A servo's lead leaves the case through the end wall, and it must neither pull on its solder joints nor break where it bends. Please design the piece that guides and holds it.

The wall is 1.6 mm thick. Its opening is 5.6 mm wide and 3.0 mm high, and it is split at half height, so the two case parts close on your piece from above and below. The lead is three round cores side by side, each 1.3 mm across, soldered to a board inside. Behind the wall 2 mm is free. Outside, up to 10 mm is free along the lead. The lead is tugged when the servo is fitted, shakes in flight and sees -10 to 50 °C outdoors. 30,000 a year.

The split opening does the clamping, so a soft one-piece moulding in nitrile rubber is enough. Its neck is 6.0 x 3.4 mm, 0.2 mm larger than the opening on every side. When the case closes, the rubber squeezes onto the cores and grips them.

The neck is 1.7 mm long for the 1.6 mm wall. Behind it a collar of 6.6 x 4 mm, 1 mm thick, keeps a tug from drawing the grommet out. Outside, the body starts at the same 6.6 x 4 mm, so it can't be pushed in either. It tapers to 5.6 x 3 mm over 6.6 mm, which spreads the bend along the lead.

The passage is a slot of 3.9 x 1.3 mm, the size of the three cores. The lead is threaded through before soldering, so the grommet needs no slit.

The model, in build123d:

```python
"""Grommet. Along x from the outside of the end wall."""

from build123d import *

WALL = 1.6
END_PLAY = 0.2
LEAD_IN = 0.3
CORE_D = 1.3
NECK_W, NECK_H, COLLAR, COLLAR_T, TAIL_L = 5.6, 3, 0.5, 1, 6.6  # grommet
SQUEEZE = 0.2  # a fifth of its wall, so that it grips the lead

with BuildPart() as grommet:
    with BuildSketch(Plane.YZ):
        RectangleRounded(NECK_W + 2 * COLLAR, NECK_H + 2 * COLLAR, COLLAR + LEAD_IN)
    with BuildSketch(Plane.YZ.offset(TAIL_L)):
        RectangleRounded(NECK_W, NECK_H, COLLAR + LEAD_IN)
    loft()
    with BuildSketch(Plane.YZ):
        Rectangle(NECK_W + 2 * SQUEEZE, NECK_H + 2 * SQUEEZE)
    extrude(amount=-WALL - END_PLAY / 2)
    with BuildSketch(Plane.YZ.offset(-WALL - END_PLAY / 2)):
        RectangleRounded(NECK_W + 2 * COLLAR, NECK_H + 2 * COLLAR, COLLAR)
    extrude(amount=-COLLAR_T)
    with BuildSketch(Plane.YZ):
        SlotOverall(3 * CORE_D, CORE_D)
    extrude(amount=TAIL_L, both=True, mode=Mode.SUBTRACT)

result = grommet.part
```
